Please design the rib that braces a cabinet's foot. Each foot is a 5 mm steel plate, 88 mm wide, which reaches 95 mm out from the web of the base channel. The web stands upright on the plate and is 75 mm high. An M12 floor anchor passes through the plate 73 mm from the web, midway across. One rib stands along each side edge of the plate, and a socket must still reach the anchor between them.

The cabinet weighs 260 kg. If the floor is uneven, two feet carry it, and each may bear only at its anchor: 260 × 9.81 / 2 = 1275 N, pushing up 73 mm from the web.

Doors sweep past 100 mm above the plate. The hall is dry. At two ribs a foot and four feet a cabinet, we need 960 a year.

Without ribs the plate would yield. The foot's moment is 1275 × 73 = 93,000 N mm, and a plate of 88 × 5 mm would see 254 MPa, above the 235 MPa of S235.

Each rib is a triangle of 5 mm S235, 88 mm long and 70 mm high, laser cut and welded to web and plate. At the web it takes half the moment on a section of 5 × 70 mm, which gives 11 MPa. The slope follows the moment, which falls to nothing at the anchor, and leaves the socket more room there.

The height stops 5 mm below the channel's top, so the weld ends short of that edge. Both tips are blunt, 4 mm wide at the top and 3 mm high at the toe, because a sharp point would melt away in welding. With 5 mm ribs on the plate's edges, 78 mm stays clear for the socket. Powder coating follows with the base.

The part in CadQuery (millimetres):

```python
"""Foot gusset."""

import cadquery as cq

FOOT_T = 5
GUSSET_L, GUSSET_H = 88, 70

result = (
    cq.Workplane("YZ")
    .polyline([(0, 0), (0, GUSSET_H), (-4, GUSSET_H), (-GUSSET_L, 3), (-GUSSET_L, 0)])
    .close()
    .extrude(FOOT_T / 2, both=True)
)
```
